Background: the lower body of a small indoor robot has two upright plates, 34.5 mm apart face to face. This part ties them together and anchors the ends of two servos. Datum: the midpoint between the plates, x across the body.

- Both plates are 3 mm thick, with holes for 4-40 screws at x = ±20.
- Rear screws also pass the 2.5 mm servo lugs and reach 8 mm inside the plate. Front screws reach 9.1 mm.
- The servo cases end 4.4 mm above or below the screw line, depending on where the part sits.
- A servo lead with a 5.2 x 2.2 mm grommet passes vertically at x = ±25, 17.8 mm in from the rear plate. It must stay free.
- Each servo can stall at 1.2 N m. Over lugs 49.5 mm apart that is 24 N sideways at each rear screw.
- 10 a year.

Screws arrive from two opposite sides and leads must pass between them, which suits a print better than stacked sheet. I print it in PLA.

Two bars, each 52 x 11 mm, lie against the plates, and a 14 mm web joins them across the 34.5 mm. The bars leave a 12.5 mm gap, open at both ends, so each lead passes beside the web without being threaded through a hole.

The part is 8 mm thick. That puts its face 4 mm from the screw line and leaves 0.4 mm to the servo case.

Threads in PLA would wear with repeated servo changes, so steel nuts drop into slots of 6.7 x 2.8 mm. Each nut has 4 mm of plastic between it and the plate, which the screw clamps. The rear screw's 8 mm reach passes right through a 2.4 mm nut there. The screw holes are 3.4 mm and run straight through both bars.

CAD program (build123d, mm):

```python
"""Torso support. Two bars with nut slots and a web between them; the hip leads pass beside the web."""

from build123d import *

NUT_IN = 4
PRINT_POCKET = (6.7, 2.8)
PRINT_HOLE = 3.4
LUG_OFF = 5
HIP_X = 25
SPINE_GAP = 34.5
SUPPORT_W, SUPPORT_T, SUPPORT_BAR, SUPPORT_WEB = 52, 8, 11, 14

bar_y, screw_x = (SPINE_GAP - SUPPORT_BAR) / 2, HIP_X - LUG_OFF
with BuildPart() as support:
    with BuildSketch():
        with Locations((0, bar_y), (0, -bar_y)):
            RectangleRounded(SUPPORT_W, SUPPORT_BAR, 1.5)
        Rectangle(SUPPORT_WEB, SPINE_GAP)
        with GridLocations(2 * screw_x, SPINE_GAP - 2 * NUT_IN - PRINT_POCKET[1], 2, 2):
            Rectangle(*PRINT_POCKET, mode=Mode.SUBTRACT)
    extrude(amount=SUPPORT_T / 2, both=True)
    with Locations((screw_x, 0), (-screw_x, 0)):
        Cylinder(PRINT_HOLE / 2, SPINE_GAP, rotation=(90, 0, 0), mode=Mode.SUBTRACT)

result = support.part
```
